When a pool cleaner stops or is lifted out, the catch in its filter basket must not fall back through the inlet. A one-way valve is wanted in the basket's bottom. Heights are from the underside of that bottom.

- The bottom has an upright collar, 13.5 mm high, round a slot of about 32.7 x 152.7 mm with rounded corners.
- The hull's own inlet, 30 x 150 mm, ends 1.5 mm below the bottom and has a flat rim. The joint between the two must not leak much when the basket is seated.
- Flow: 4.2 L/s upward under light suction, with leaves and grit.
- Held upright, it must keep back up to 1 kg of wet debris.
- It goes in by hand, without screws or glue, and comes out for replacement.
- Chlorinated or salt water; 60,000 a year.

Leaves would jam a hinged flap, so the valve is a duckbill: two soft lips that suction parts and the debris itself presses shut. It is moulded in EPDM with walls of 1.2 mm, measured level; the sloping lips are thus about 1.1 mm thick.

The body rises straight through the collar, then closes as a wedge to an edge 46 mm above the bottom. It is moulded shut and then slit with a knife, so the lips lie 0.05 mm apart at rest. Their slit is 148 mm long, nearly the full slot, so a leaf can enter flat.

Below, a flange of 40 x 160 mm fills the 1.5 mm between the basket's bottom and the hull's rim and so seals the joint. Above the collar, a bead overlaps its edge by about 0.7 mm a side. Rubber lets it snap through by hand and pull out again. Flange and bead together hold the valve, without screws.

The part in build123d (millimetres):

```python
"""Inlet valve. Duckbill, moulded shut, that keeps the debris in. Its bead snaps through the basket's collar, and its flange lies on the hull's."""

import math
from build123d import *

CUT = Mode.SUBTRACT
WALL = 2.5
DRAFT = 1


def slope(angle):
    return math.tan(math.radians(angle))


COLLAR_Z = 31.5
INLET = (-68, 30, 150)
DOOR_Z = 33
VALVE_HIGH = 46
VALVE_WALL = 1.2
VALVE_SLIT = 0.05  # a knife's cut


def grown(outline, by):
    """A polygon with each side moved outward."""
    corners = [Vector(*p) for p in outline]
    way = math.copysign(1, sum(a.cross(b).Z for a, b in zip(corners, corners[1:] + corners[:1])))
    normals = [(b - a).cross(Vector(0, 0, way)).normalized() for a, b in zip(corners, corners[1:] + corners[:1])]
    moved = [p + (m + n) * (by / (1 + m.dot(n))) for p, m, n in zip(corners, normals[-1:] + normals, normals)]
    return [(p.X, p.Y) for p in moved]


def level(z):
    return Plane.XY.offset(z)


def prism(plane, outline, depth, draft=0, radius=0):
    """A polygon drawn out from a plane; it narrows by the draft."""
    with BuildPart() as solid:
        for z in (0, depth) if draft else (0,):
            less = abs(z) * slope(draft)
            with BuildSketch(plane.offset(z)) as section:
                with BuildLine():
                    Polyline(*grown(outline, -less), close=True)
                make_face()
                if radius:
                    fillet(section.vertices(), max(radius - less, 0.2))
        if draft:
            loft(ruled=True)
        else:
            extrude(amount=depth, dir=plane.z_dir)
    return solid.part


def block(x0, x1, y0, y1, z0, z1, draft=0, radius=0):
    """A block that has these sizes at z0 and narrows toward z1."""
    return prism(level(z0), [(x0, y0), (x1, y0), (x1, y1), (x0, y1)], z1 - z0, draft, radius)


def tub(plan, z0, z1, grow=0, draft=DRAFT):
    """A rounded box whose plan (tail, nose, half width, corner) holds at z0."""
    tail, nose, half, corner = plan
    return block(tail - grow, nose + grow, -half - grow, half + grow, z0, z1, draft, corner + grow)


def valve_body(grow, high):
    """The room in the inlet valve, a wedge that ends in an edge at its lips."""
    _, wide, long = INLET
    with BuildPart() as body:
        for z, across_, along, corner in ((COLLAR_Z - DOOR_Z, wide + 0.1, long + 0.1, 3), (16, wide - 0.3, long - 0.3, 2.8), (high, VALVE_SLIT, long - 2, VALVE_SLIT / 4)):
            with BuildSketch(level(z)):
                RectangleRounded(across_ + 2 * grow, along + 2 * grow, corner + grow)
        loft(ruled=True)
    return body.part


_, wide, long = INLET
plan, under_door = (-wide / 2, wide / 2, long / 2, 3), COLLAR_Z - DOOR_Z
with BuildPart() as valve:
    add([valve_body(VALVE_WALL, VALVE_HIGH), tub(plan, under_door, 0, 5, 0), tub(plan, WALL + 11.1, WALL + 12.6, 2, 0)])
    add(valve_body(0, VALVE_HIGH), mode=CUT)

result = valve.part
```
